We need a guide roller's wheel, which is also its bearing's outer race. Measure from the roller axis and mid-plane.

- Shaft: 10 mm, hardened, crossing in the mid-plane with its axis 14.5 mm from ours. It pushes with 400 N radially and 200 N sideways, either way, and must stay seated on both sides.
- Balls: two rows of seven, 3.175 mm, centres on a 12.3 mm circle, 1.85 mm either side of the mid-plane. Contact lines lean 25° and spread towards the axis. Play along them is 0.003 mm.
- Cages: 13.6 mm outside diameter, not to be touched.
- Shields: one at each end, seated 4.6 mm from the mid-plane. The rim, a curl of 0.35 mm radius, enters at 15.4 mm diameter and is spread to 15.8 mm. It must then stay put.

Room: 25 mm diameter, 13 mm wide. Dusty, up to 100 °C. 200,000 a year.

The shaft touches at two points, so the surface must be hard: 100Cr6, turned from tube, hardened and ground, with honed raceways.

A 120° groove stays seated up to 400 × tan 30° = 231 N of side load. A steeper groove would hold more but cut towards the raceways. Here 1.4 mm of steel remains. The root slot, 1.7 mm wide, clears the shaft by 0.6 mm at its floor and lets the grinding wheel run out. At 22 mm diameter the flanks reach 0.8 mm in radius beyond the contact.

The raceways have a 1.65 mm radius, 0.52 of the ball. Their centres are offset along the 25° line. The 14.2 mm shoulders clear the cages by 0.3 mm.

Each end has a 15.5 mm mouth, which lets the shield's rim in, and a 16 mm groove behind it. The groove's 45° undercut squeezes the spread curl by 0.02 mm against its seat.

CAD program (OpenSCAD, mm):

```openscad
// Outer ring.

$fn = 96;

OUTSIDE_D = 22;
WIDTH = 11;
EDGE_R = 0.3;
V_ANGLE = 120;
SHAFT_D = 10;
SHAFT_OFFSET = 14.5;  // roller axis to shaft axis
SLOT_W = 1.7;
SLOT_D = 17.8;
SLOT_R = 0.3;  // in its corners
BALL_D = 3.175;  // 1/8 inch
PITCH_D = 12.3;
ROW_Z = 1.85;
RACE_R = 1.65;
CONTACT_ANGLE = 25;
PLAY = 0.003;  // along the contact line: normal clearance, set by matching the balls' size to the rings
OUTER_SHOULDER_D = 14.2;
RECESS_D = 15.5;
GROOVE_D = 16;  // clear of the shield's curl
SEAT_Z = 4.6;
SEAT_FILLET = 0.2;
CURL_R = 0.35;
CURL_D = 15.8;  // as spread
CRIMP = 0.02;  // by which the undercut squeezes the curl
FACE_Z = WIDTH / 2;
FLANK_SLOPE = tan(90 - V_ANGLE / 2);
APEX_R = SHAFT_OFFSET - SHAFT_D / 2 / sin(V_ANGLE / 2);
MOUTH_Z = (OUTSIDE_D / 2 - APEX_R) / FLANK_SLOPE;
SLOT_EDGE_R = APEX_R + SLOT_W / 2 * FLANK_SLOPE;
RACE_SHIFT = (RACE_R - BALL_D / 2 - PLAY / 2) * [cos(CONTACT_ANGLE), -sin(CONTACT_ANGLE)];
OUTER_RACE = [PITCH_D / 2, ROW_Z] - RACE_SHIFT;  // centres of the raceways' arcs, as [r, z]
GROOVE_TOP_Z = SEAT_Z + (CURL_R - CRIMP) * sqrt(2) - (GROOVE_D - CURL_D) / 2;  // where the 45 degree undercut begins
UNDERCUT = (GROOVE_D - RECESS_D) / 2;

// points of an arc about c, from angle a to angle b
function arc(c, r, a, b) =
    let (n = ceil($fn * abs(b - a) / 360))
    [for (i = [0:n]) let (t = a + (b - a) * i / n) c + r * [cos(t), sin(t)]];

// upper half of the section, as [r, z]
module half_section() {
    difference() {
        polygon(concat(
            [[OUTER_SHOULDER_D / 2, 0], [SLOT_D / 2, 0]],
            arc([SLOT_D / 2 + SLOT_R, SLOT_W / 2 - SLOT_R], SLOT_R, 180, 90),
            [[SLOT_EDGE_R, SLOT_W / 2], [OUTSIDE_D / 2, MOUTH_Z]],
            arc([OUTSIDE_D / 2 - EDGE_R, FACE_Z - EDGE_R], EDGE_R, 0, 90),
            [[RECESS_D / 2, FACE_Z], [RECESS_D / 2, GROOVE_TOP_Z + UNDERCUT], [GROOVE_D / 2, GROOVE_TOP_Z]],
            arc([GROOVE_D / 2 - SEAT_FILLET, SEAT_Z + SEAT_FILLET], SEAT_FILLET, 0, -90),
            [[OUTER_SHOULDER_D / 2, SEAT_Z]]
        ));
        translate(OUTER_RACE) circle(RACE_R);
    }
}

rotate_extrude()
    union() {
        half_section();
        mirror([0, 1]) half_section();
    }
```
